The hinge of a 100 A fuse cutout is too loose to carry current, so a sprung contact must press on a cam that turns with the fuse. Design this contact. Positions are from the hinge axis.

- Cam: 36 mm wide, rounded. When shut, its rear face is 10.2 mm behind the axis and 19 mm above it.
- Force: about 74 N forward on the cam, which also helps the fuse to swing out.
- Fixing: under a level copper strip 60 mm above, flat from 36 to 20 mm behind. Two 4 mm rivets are 27.5 mm behind, 11 mm to each side.
- A 1 mm steel spring of like outline is riveted on below and backs the contact from behind.
- A lever 19 mm wide sweeps through the middle, and so does a block 20 mm wide on the cam's own casting.
- Bracket cheeks: 37 mm apart.
- Outdoors, -40 to +40 °C, and warm from the current.
- 20,000 a year.

The lever and the block need the middle free, so the contact is a fork. Its two fingers hang 23 mm apart, which leaves 2 mm on each side of the lever and 1.5 mm on each side of the block. The fork is 36 mm wide, as wide as the cam, and clears the cheeks by 0.5 mm.

The fingers must spring and conduct at once. Copper would relax when warm, so I use phosphor bronze, stamped and silvered. Each finger is 6.5 x 2.5 mm, and together they carry 100 A / 32.5 mm² = 3.1 A/mm².

Each presses with about 37 N. Even without help from the steel spring, that gives 37 N x 40 mm / 6.8 mm³, about 220 MPa, well within spring-hard bronze. The gap runs up through the bend, so each finger flexes there by itself and finds the cam.

The bend's inside radius is 7.5 mm, three thicknesses, because spring-hard strip would crack if bent tighter. It is formed 2.5° more open than it sits in use, so the free tips stand 1.7 mm forward and the cam loads them.

The part in build123d (millimetres):

```python
"""Lower contact, drawn as the cam holds it in use.

u runs forward (-Y) from 126 mm behind the hinge axis; z = 0 is the copper strip's underside, 60 mm above that axis.
"""

from math import cos, radians, sin
from build123d import *

SIDE = Plane((0, 0, 0), x_dir=(0, -1, 0), z_dir=(-1, 0, 0))


def polar(r, angle, centre=(0, 0)):
    return centre[0] + r * cos(radians(angle)), centre[1] + r * sin(radians(angle))


def at(u, z, x=0):
    return Pos(x, -u, z)


HINGE_U = 126
LEAN = 4
CAM_R, CAM_REACH, CAM_ANGLE = 4, 20, 112  # high above the hinge axis, so that the fingers help the fuse to swing out
ROOF_Z = 82
ROOF_W = 36
FINGER_T = 2.5
FINGER_R = 7.5
FINGER_L = 35
FINGER_GAP = 23
FINGER_ROOT = (1, 2.5)
FLANGE_U, RIVET_U, RIVET_X = 92, 98.5, 11
FINGER_U = HINGE_U + polar(CAM_REACH, CAM_ANGLE - LEAN)[0] - CAM_R
RIVET_HOLE = 4.2
FLANGE_L = FINGER_U - FINGER_T - FINGER_R - FLANGE_U
FINGERS = ((FLANGE_U, -FINGER_T / 2), 0, FINGER_T, [FLANGE_L, (-90, FINGER_R), FINGER_L])


def outline(corners):
    """A face through corners (x, y) or (x, y, radius)."""
    with BuildSketch() as face:
        Polygon(*[c[:2] for c in corners], align=None)
        for x, y, *r in corners:
            if r:
                fillet(face.vertices().sort_by_distance((x, y))[0], r[0])
    return face.sketch


def mirrored(half):
    return half + [(-x, *rest) for x, *rest in reversed(half)]


def section(start, heading, t, run):
    """The side section of a bent strip."""
    with BuildSketch() as face:
        with BuildLine():
            ends = []
            for side in (t / 2, -t / 2):
                here, way = polar(side, heading + 90, start), heading
                ends.append(here)
                for step in run:
                    if isinstance(step, tuple):
                        turn, hand = step[0], 1 if step[0] > 0 else -1
                        r = step[1] + t / 2 - hand * side
                        centre = polar(r, way + 90 * hand, here)
                        middle, to = (polar(r, way - 90 * hand + part * turn, centre) for part in (0.5, 1))
                        ThreePointArc(here, middle, to)
                        here, way = to, way + turn
                    elif step:
                        Line(here, here := polar(step, way, here))
                ends.append(here)
            Line(ends[0], ends[2])
            Line(ends[1], ends[3])
        make_face()
    return face.sketch


def slab(face, width):
    """A side outline, spread evenly across x."""
    return extrude(SIDE * face, amount=width / 2, both=True, mode=Mode.PRIVATE)


strip = FINGERS

with BuildPart() as part:
    add(slab(section(*strip), ROOF_W))
    with BuildSketch():
        add(outline(mirrored([(FINGER_GAP / 2, -HINGE_U), (FINGER_GAP / 2, FINGER_ROOT[0] - FLANGE_U - FLANGE_L, FINGER_ROOT[1])])))
    extrude(amount=ROOF_Z, both=True, mode=Mode.SUBTRACT)
    with Locations(*[at(RIVET_U, 0, x) for x in (-RIVET_X, RIVET_X)]):
        Hole(RIVET_HOLE / 2)

result = part.part
```
